Keep a strapped battery from sliding on a drone's smooth metal top plate. The battery weighs up to 90 g and is 31 mm wide, with rounded edges, and 60 long.

Measured from the plate's centre, y toward the tail:
- Strap anchors stand at x = ±14.2 and beyond, for 12.8 mm either way along y. The battery lies over their feet, which are 1.5 mm high. Screw heads on the feet begin at x = ±14.6 and reach 2.7 mm above the plate; ribs at the anchors' ends slope up and outward at 60° from the feet's inner edges.
- Flush screws with 4 mm heads at (0, −18) and (0, 18) must stay reachable.
- From y = 24 the plate narrows to a web: ±8.4 at y = 27.5, ±6.4 at y = 41. Overhang it by less than 1 mm.
- The battery socket begins at y = 51.
- Dry use, 0 to 40 °C, some sun.
- 10,000 a year.

This only has to grip and to lift the battery over the anchors' feet, so a flat piece of 2 mm self-adhesive EPDM is enough. The rubber stands up to sun, and a steel-rule die cuts the whole outline in one stroke. The battery reaches 1.3 mm over each anchor's foot, and the pad holds it 0.5 mm above. To clear the screw heads and ribs too, the battery's edges must be rounded by at least 2 mm.

The pad is 27.6 mm wide, which leaves 0.4 mm to each anchor. It runs from y = −18.7 to 41, nearly the battery's full 60 mm. Behind y = 22 it tapers with the plate's web, to ±8.2 and then ±5.2, so less than 1 mm of rubber hangs over an opening.

A 4.6 mm hole leaves the rear screw reachable with the pad in place. The front screw lies too near the edge for a hole: less than 1 mm of pad remains ahead of its centre. It gets an open notch of the same width instead. The outer corners are rounded, so they are less likely to peel.

CAD program (CadQuery, mm):

```python
"""Battery pad."""

import math
import cadquery as cq

STACK = 25.5 / math.sqrt(2)  # 25.5 mm square stack pattern, turned 45 degrees
PAD_T, PAD_HOLE = 2, 4.6
PAD_EDGE = [(13.8, -18.7, 6), (13.8, 22, 9), (8.2, 27.5, 10), (5.2, 41, 4)]


def mirrored(half):
    """A whole outline from its +x half."""
    return [*half, *((-x, *rest) for x, *rest in reversed(half) if x)]


def pad_corners():
    """The pad's edge, with a notch round the flight board's front screw."""
    front, r = PAD_EDGE[0][1], PAD_HOLE / 2
    return mirrored([(r, r - STACK, r - 0.3), (r, front, 0.5), *PAD_EDGE])


corners = pad_corners()
pad = cq.Workplane("XY").polyline([(x, y) for x, y, _ in corners]).close().extrude(PAD_T)

for x, y, radius in corners:
    corner = cq.Vector(x, y, PAD_T / 2)
    pad = pad.edges("|Z").filter(lambda e: (e.Center() - corner).Length < 0.01).fillet(radius)

pad = pad.faces(">Z").workplane(origin=(0, STACK, 0)).hole(PAD_HOLE)

result = pad
```
